Two shafts in a hand-operated switch drive need rings that turn with them. Both shafts are 29.92 mm thick and have 10 mm cross holes.

Handle shaft:
- Between the handle plate and the bearing support there are 50.5 mm. The rings must fill this with about 0.5 mm of end play.
- Cross holes lie 12.5 and 37.5 mm from the handle plate.
- The ring next to the plate carries the handle and passes on its torque: 300 N x 0.45 m = 135 N m.
- A fixed stop pin passes 54 mm from the axis.

Main shaft:
- One ring keeps the crank on the shaft. It starts 0.5 mm from the crank's sprocket, and the cross hole is 12.5 mm from that start.
- It also carries a 4.76 mm interlock arm, flush with its outer end.
- The cabinet wall is 37 mm from the sprocket.

Sheltered from rain, but in damp air. 900 rings a year, three per switch.

Three places need a ring on the same shaft size, so I look for one ring that suits them all. At 25 mm long, two end to end fill 50 of the 50.5 mm beside the handle, and one fits between sprocket and cabinet wall. That makes one turned part, 900 a year, in place of three.

The bore is 30 mm and slides on with 0.08 mm of play. A 10 mm hole crosses the middle for a pin. In the middle it also stays 2.7 mm clear of the interlock arm at the end.

The outside is 50 mm, which leaves a 10 mm wall. The handle's torque presses the pin on both walls with 135 / 0.04 = 3.4 kN, or 34 MPa on 10 x 10 mm.

Handle and interlock arm are welded on, so the ring is plain mild steel and not a leaded turning grade. Edges have 0.5 mm chamfers. Zinc plating follows welding.

CAD program (FreeCAD, mm):

```python
"""Collar."""

import FreeCAD as App
import Part
from FreeCAD import Vector

BREAK = 0.5
CROSS_PIN = 10
SHAFT_D = 30
HUB_D = 50
COLLAR_L = 25


def tube(outer, bore, length):
    return Part.makeCylinder(outer / 2, length).cut(Part.makeCylinder(bore / 2, length))


def sleeve(outer, bore, length, edge=BREAK):
    """A tube with its four edges chamfered."""
    part = tube(outer, bore, length)
    return part.makeChamfer(edge, [e for e in part.Edges if isinstance(e.Curve, Part.Circle)])


def cross_hole(z):
    return Part.makeCylinder(CROSS_PIN / 2, 2 * HUB_D, Vector(0, -HUB_D, z), Vector(0, 1, 0))


part = sleeve(HUB_D, SHAFT_D, COLLAR_L)
part = part.cut(cross_hole(COLLAR_L / 2))

result = part
Part.show(result)
```
